- Box of the lowest medicine drawer in a delivery robot; holds 10 kg and opens fully, 300 mm.
- Datum: middle of the box's front, at the height of the slides' centre line.
- Slides 300 mm long lie on both sides, their faces 320 mm apart. They take 4 mm rivets 42 and 272 mm behind the front.
- The opening in the console allows 30 mm above the datum and 118 mm below.
- A latch wedge sits on the robot's left side (on the right as one faces the drawer), 36 mm below the datum, with M3 screws 239 and 250 mm behind the front. It must be adjustable by about 3 mm fore and aft.
- A proximity switch stands 304.5 mm behind the front when the drawer is latched, and must sense metal within 8 mm.
- A spring plunger presses on the back with 12 N.
- A separate front plate is bonded on.
- 60 a year; wiped clean.

The switch asks for a metal back, and ten kilograms of small packs ask for a stiff, light box. I fold it from one 1.5 mm sheet of 5052, at about 1.1 kg. All four sides are bent up, so the floor has no seam along its edges.

Outside it measures 300 × 320 mm, the slides' own length and spacing. The back wall then stands 4.5 mm from the switch, well within its range. The sides reach 26 mm above the slides and 114 mm below, 4 mm clear of the opening at top and bottom. Most of the depth hangs below the slides, so the load sits low between them.

The corners stay open in the blank, which keeps the bends simple; angles welded in afterwards tie the sides together.

The rivet holes are 4.2 mm. For the wedge I cut slots instead of round holes, with 3 mm of travel along the drawer, so that the latch is set at assembly and not by the folding tolerance.

CAD program (OpenSCAD, mm):

```openscad
/* Deep drawer. */

$fn = 96;
eps = 0.01;

SIDES = [-1, 1];  // the robot's left and right
FACE_X = -352;
BOX_HALF = 160;
BOX_L = 300;
BOX_T = 1.5;
BOX_ABOVE = 26;  // above and below the slide
BOX_BELOW = 114;
BOX_X = FACE_X - 1;
SLIDE_X = -346;
RAIL_HOLES = [35, 265];
HOOK_X = -160;
PAWL = [27, 37];
STRIKE_DOWN = 36;
STRIKE_HOLES = [6, 17];
STRIKE_SLOT = 3;
OVERTRAVEL = 3;
STRIKE_X = HOOK_X + PAWL[1] + OVERTRAVEL;
SCREW_CLEAR = 3.4;
RIVET_HOLE = 4.2;

// An upright outline with its two lower corners rounded, standing on the x axis.
module trough(half, high, r) {
    hull() {
        for (s = SIDES)
            translate([s * (half - r), r]) circle(r);
        translate([-half, r]) square([2 * half, high - r]);
    }
}

// A U whose web lies on the x axis; half is its outside, rise its legs' height.
module channel(half, rise, t, radius) {
    difference() {
        trough(half, rise, radius + t);
        translate([0, t]) trough(half - t, rise - t + eps, radius);
    }
}

// A sheet with all four edges bent up, open at the corners; its floor lies on z = 0.
module folded_tray(length, half, high, t) {
    flat = 2 * t + 0.2;
    rotate([90, 0, 0])
        linear_extrude(2 * (half - flat), center = true)
            channel(length / 2, high, t, t);
    rotate([90, 0, 90])
        linear_extrude(length - 2 * flat, center = true)
            channel(half, high, t, t);
}

module slot(separation, d) {
    hull()
        for (s = SIDES)
            translate([s * separation / 2, 0]) circle(d = d);
}

module drawer_box(below) {
    difference() {
        translate([BOX_L / 2, 0, -below])
            folded_tray(BOX_L, BOX_HALF, below + BOX_ABOVE, BOX_T);

        for (s = SIDES, x = RAIL_HOLES)
            translate([SLIDE_X - BOX_X + x, s * (BOX_HALF + 1), 0])
                rotate([s * 90, 0, 0])
                    cylinder(d = RIVET_HOLE, h = 4);

        // the strike is set in these slots
        for (x = STRIKE_HOLES)
            translate([STRIKE_X - BOX_X + x, BOX_T - BOX_HALF, -STRIKE_DOWN])
                rotate([90, 0, 0])
                    linear_extrude(2 * (BOX_T + eps), center = true)
                        slot(STRIKE_SLOT, SCREW_CLEAR);
    }
}

drawer_box(BOX_BELOW);
```
